A battery shuttle runs on steel ledges inside a dry warehouse. Each of its wheels needs a tread that grips, runs quietly and stays on its steel rim.

- Rim: 99 mm diameter, 22 wide, with two grooves 4 wide and 2 deep, from 4 to 8 and from 14 to 18 mm off the inner face.
- The axle's centre is 57.5 mm above the ledge.
- Wheel load: 1.04 kN on average, about 2.1 kN when a neighbouring wheel hangs free.
- Speed: 250 rpm.
- Driving torque: up to 9.4 N m a wheel.
- The tread may not stand out past the rim's faces.
- 2,400 a year.

The axle height fixes the diameter at 115 mm, which leaves 8 mm of tread over the rim. I choose TPU, an abrasion-resistant elastomer that can be injection-moulded straight onto the primed rim. At 2,400 a year one mould pays, and no separate bonding or pressing is needed.

The material fills both grooves as ribs 4 wide and 2 deep, so side forces are held by shape as well as by the bond. The outer edges have 1.5 mm chamfers.

Each side has twenty notches, 3 wide, 3 deep and 10 long. They open to the faces, so each mould half can draw its own set. The two sets are staggered by 9 degrees. Facing each other, two notches would leave only 2 mm of tread between them; staggered, at least 10.5 mm of the running face stays whole at any angle.

The model, in build123d:

```python
"""Tyre."""

from build123d import *

WHEEL_D = 115
WHEEL_W = 22
TYRE_T = 8
TYRE_EDGE = 1.5
RIM_GROOVE_Z, RIM_GROOVE_W, RIM_GROOVE_DEPTH = (4, 14), 4, 2  # they key the tyre on
NOTCHES, NOTCH_L, NOTCH_W, NOTCH_DEPTH = 20, 10, 3, 3


def turned(*profile):
    """A solid of revolution about z through (diameter, z)."""
    with BuildPart() as part:
        with BuildSketch(Plane.XZ):
            Polygon(*[(d / 2, z) for d, z in profile], align=None)
        revolve(axis=Axis.Z)
    return part.part


RIM_D = WHEEL_D - 2 * TYRE_T
RIM_GROOVES = [(RIM_D - 2 * RIM_GROOVE_DEPTH, z, z + RIM_GROOVE_W) for z in RIM_GROOVE_Z]
RIM = [(RIM_D, 0), *[point for root, low, high in RIM_GROOVES for point in ((RIM_D, low), (root, low), (root, high), (RIM_D, high))], (RIM_D, WHEEL_W)]

with BuildPart() as tyre:
    add(turned(*RIM[::-1], (WHEEL_D - 2 * TYRE_EDGE, 0), (WHEEL_D, TYRE_EDGE), (WHEEL_D, WHEEL_W - TYRE_EDGE), (WHEEL_D - 2 * TYRE_EDGE, WHEEL_W)))
    for z, turn in ((0, 0), (WHEEL_W, 180 / NOTCHES)):
        with BuildPart(mode=Mode.PRIVATE) as notch:
            with BuildSketch(Plane((WHEEL_D / 2 - NOTCH_DEPTH, 0, z), x_dir=(0, 0, 1), z_dir=(1, 0, 0))):
                SlotOverall(2 * NOTCH_L, NOTCH_W)
            extrude(amount=NOTCH_DEPTH + 1)
        with PolarLocations(0, NOTCHES, turn):
            add(notch.part, mode=Mode.SUBTRACT)

result = tyre.part
```
